This panel closes the back of a wooden cottage lamp and carries its electrics.

Datum: centre line at table level; x to the right seen from the front, z up, in mm.

- It fits a rebate 4 deep and 90 wide, from z 6 to 78.5, following the beech cottage's curved outline. It is removed to change the battery.
- The rebate's floor has pilot holes for four countersunk wood screws, 2 × 16 with 4 mm heads, at (±38.5, 12) and (±30, 62).
- The control board's rear face is 5 in front of the rebate's floor. Its fixing holes are at (12.5, 46), (12.5, 20) and (30.5, 20).
- USB-C socket, 8.94 × 3.26, at (21.5, 20.5), reaching 7.5 behind the board. Plug bodies measure up to 13 × 7. Plugs are pushed in with 50 N.
- Switch at (25, 46): knob 2 × 2, sliding 4 sideways, its tip 8.7 behind the board.
- Charge lamp at (12.5, 25.2).
- A flat cell, 25 × 35, is taped on at (−20.5, 33).
- 300 a year.

Beech matches the cottage. The panel is 4 mm thick, flush with the back, and follows the rebate with a 0.3 mm gap, so that it comes out easily. Four countersunk screws hold it.

Socket and switch are too short for the full thickness: the switch's knob ends 0.3 mm below the outer face. Both get a relief of 14 by 8 mm, 2 mm deep, from outside. The socket's mouth then stands 0.5 mm above the relief's floor, where a plug body can reach it, and the knob stands out 1.7 mm for a fingertip. The through openings are 9.5 by 3.8 and 8.5 by 3.4 mm.

Three bosses, 7 mm across and 5 mm high, carry the board. A plug pulls it off them, mostly at the two beside the socket. Each takes about 25 N over 37 mm² of wood, or 0.7 MPa across the grain.

The reliefs are routed from outside. Bosses, openings and outline then share one set-up from inside, so they agree.

The part in build123d (millimetres):

```python
"""Rear cover. With its bosses and openings."""

from functools import cache
from math import cos, radians, sin, tan
from build123d import *

LEAD_IN = 0.4
DRILL_POINT = 118
WIDTH = 100
DEPTH = 56
BACK = DEPTH / 2
FOOT_H = 1
WALL_ARCS = [(11, 81), (122, 15.5), (41, 56.5), (106, 10)]  # corner, side, shoulder, roof slope
COVER_T, COVER_RIM, COVER_GAP = 4, 5, 0.3
COVER_SCREWS = [(s * x, z) for x, z in ((38.5, 12), (30, 62)) for s in (1, -1)]
WOOD_CLEAR = 2.2
WOOD_SINK = 4.2
PAN_PILOT = 1.5
CONTROL_X = 21.5
CONTROL_Z = 33
CONTROL_SCREWS, BOSS_D, BOSS_H, BOSS_PILOT = [(9, 13), (9, -13), (-9, -13)], 7, 5, 5.6
USB_AT, SWITCH_AT, CHARGE_LAMP_AT = (0, -12.5), (-3.5, 13), (9, -7.8)
USB_OPENING, USB_RELIEF, RELIEF_R, RELIEF_DEPTH = (9.5, 3.8), (14, 8), 2, 2  # clears a USB Type-C plug body
SWITCH_OPENING = (8.5, 3.4)
CHARGE_LAMP_HOLE = 2
ROOM_BACK = BACK - COVER_T
POINT_SLOPE = tan(radians(90 - DRILL_POINT / 2))


def heading(degrees_):
    return Vector(cos(radians(degrees_)), sin(radians(degrees_)))


def walk(start, course, arcs):
    """The point and the course at the end of a chain of arcs."""
    point = Vector(start)
    for radius, turn in arcs:
        point += heading(course + turn / 2) * 2 * radius * sin(radians(abs(turn) / 2))
        course += turn
    return point, course


def to_middle(start, course, arcs, last_course=180):
    """The chain with one more arc, which ends square to the line x = 0."""
    point, course = walk(start, course, arcs)
    return [*arcs, (point.X / sin(radians(abs(last_course - course))), last_course - course)]


def draw_arcs(start, course, arcs):
    """Draws a chain of arcs in the open BuildLine and gives its end."""
    for k, (radius, turn) in enumerate(arcs):
        point, way = walk(start, course, arcs[:k])
        JernArc(point, heading(way), radius, turn)
    return walk(start, course, arcs)[0]


def facing_front(x, y, z):
    return Location((x, y, z), (90, 0, 0))


def facing_back(x, y, z):
    return Plane((x, y, z), x_dir=(-1, 0, 0), z_dir=(0, 1, 0)).location


def mirrored_outline(start, course, arcs, last_course=180):
    with BuildSketch() as sketch:
        with BuildLine():
            if start[0]:
                Line((0, start[1]), start)
            draw_arcs(start, course, to_middle(start, course, arcs, last_course))
            mirror(about=Plane.YZ)
        make_face()
    return sketch.sketch


@cache
def cottage_outline(inset=0):
    (corner_r, corner_turn), (side_r, _) = WALL_ARCS[:2]
    bulge = walk((0, 0), 0, [(corner_r, corner_turn), (side_r, 90 - corner_turn)])[0].X
    return mirrored_outline((WIDTH / 2 - bulge, FOOT_H + inset), 0, [(r - inset, turn) for r, turn in WALL_ARCS])


def drilled(diameter, depth):
    """A blind hole with the drill's point, from z = 0 down."""
    point = diameter / 2 * POINT_SLOPE
    return Solid.make_cylinder(diameter / 2, depth, Plane((0, 0, -depth))) + Solid.make_cone(0, diameter / 2, point, Plane((0, 0, -depth - point)))


def on_cover(at):
    """The x and z on the cover of a place on the control board."""
    return CONTROL_X - at[0], CONTROL_Z + at[1]


inside, outside = Plane(facing_front(0, ROOM_BACK, 0)), Plane(facing_front(0, BACK, 0))
with BuildPart() as cover:
    with BuildSketch(inside):
        add(cottage_outline(COVER_RIM + COVER_GAP))
    extrude(amount=-COVER_T)
    chamfer(cover.faces().sort_by(Axis.Y)[0].edges(), LEAD_IN)
    with BuildSketch(inside):
        with Locations(*map(on_cover, CONTROL_SCREWS)):
            Circle(BOSS_D / 2)
    extrude(amount=BOSS_H)
    with Locations(*[facing_front(x, ROOM_BACK - BOSS_H, z) for x, z in map(on_cover, CONTROL_SCREWS)]):
        add(drilled(PAN_PILOT, BOSS_PILOT), mode=Mode.SUBTRACT)
    with BuildSketch(outside):
        with Locations(on_cover(USB_AT)):
            SlotOverall(*USB_OPENING)
        with Locations(on_cover(SWITCH_AT)):
            SlotOverall(*SWITCH_OPENING)
        with Locations(on_cover(CHARGE_LAMP_AT)):
            Circle(CHARGE_LAMP_HOLE / 2)
    extrude(amount=COVER_T, mode=Mode.SUBTRACT)
    with BuildSketch(outside):
        with Locations(on_cover(USB_AT), on_cover(SWITCH_AT)):
            RectangleRounded(*USB_RELIEF, RELIEF_R)
    extrude(amount=RELIEF_DEPTH, mode=Mode.SUBTRACT)
    with Locations(*[facing_back(x, BACK, z) for x, z in COVER_SCREWS]):
        CounterSinkHole(WOOD_CLEAR / 2, WOOD_SINK / 2, COVER_T, 90)

result = cover.part
```
